The sloping member between a handlebar's hinge and its crossbar is yours. Datum: the end face of the hinge fork, a steel piece 28.6 mm square with bevelled edges for a weld. An 18.8 mm square spigot stands 10 mm out of it.

The crossbar is round steel tube, 25.4 mm outside. It lies square across your part, parallel to the hinge pin, with its axis 239 mm from the datum. Both ends are welded.

The operator's hands are 445 mm beyond the datum and 215 mm to each side. Either may push with 500 N, down or sideways, so expect bending and twist together. Hoses are taped along it, and edges must be safe for them. Twenty a year, painted.

Bending in two directions with twist calls for a closed section. Square S355 tube, 28.575 mm with 4.76 mm walls, lines up with the fork's face and slides over its spigot, so it needs no machining at that end.

The other end is coped to the crossbar's 25.4 mm round and reaches 6 mm past its near side. The weld follows a close joint instead of filling a gap. Overall length is 232 mm.

Once both ends are welded, the air inside would be trapped and blow through the last bead. An 8.5 mm hole through both side walls, 10 mm from the fork, lets it out. This is also the weakest place: 500 N sideways, 435 mm away, gives 217 N m on 2,007 mm³, or 108 MPa, less than a third of the yield strength. The sawn tube is tumbled, which rounds its edges for the hoses.

CAD program (build123d, mm):

```python
"""Link. x runs along it toward the crossbar, with the fork's end face at x = 72; z is parallel to the crossbar."""

from build123d import *

Z = Vector(0, 0, 1)
UP = (Align.CENTER, Align.CENTER, Align.MIN)
M4 = (4, 0.7)
M6 = (6, 1)
M8 = (8, 1.25)
M10 = (10, 1.5)
M12 = (12, 1.75)
M14 = (14, 2)
CLEAR = {M4: 4.5, M6: 6.6, M8: 8.5, M10: 11, M12: 13.5, M14: 15.5}
ARM_W = 28.575
TUBE_WALL, TUBE_R = 4.76, 5.5  # the tube's wall and outer corner radius
LINK_START = 72
LINK_END = 311
COPE = 6
FORK_SPIGOT = 10
LINK_VENT_X = LINK_START + FORK_SPIGOT
BAR_D = 25.4


def hole(at, along, d, depth, lead=0.0):
    """A plain hole from a point on a face, with a chamfered mouth."""
    with Locations(Plane(Vector(at), z_dir=along)):
        Cylinder(d / 2, depth, align=UP, mode=Mode.SUBTRACT)
        if lead:
            Cone(d / 2 + lead, d / 2, lead, align=UP, mode=Mode.SUBTRACT)


def square_tube(width, x0, x1, bore=None):
    bore = bore or width - 2 * TUBE_WALL
    with BuildSketch(Plane.YZ.offset(x0)) as section:
        RectangleRounded(width, width, TUBE_R)
        RectangleRounded(bore, bore, TUBE_R - TUBE_WALL, mode=Mode.SUBTRACT)
    extrude(section.sketch, amount=x1 - x0)


LINK_TIP = LINK_END - BAR_D / 2 + COPE

with BuildPart() as link:
    square_tube(ARM_W, LINK_START, LINK_TIP)
    hole((LINK_END, 0, -ARM_W), Z, BAR_D, 2 * ARM_W)  # coped to the crossbar
    hole((LINK_VENT_X, 0, -ARM_W), Z, CLEAR[M8], 2 * ARM_W)

result = link.part
```
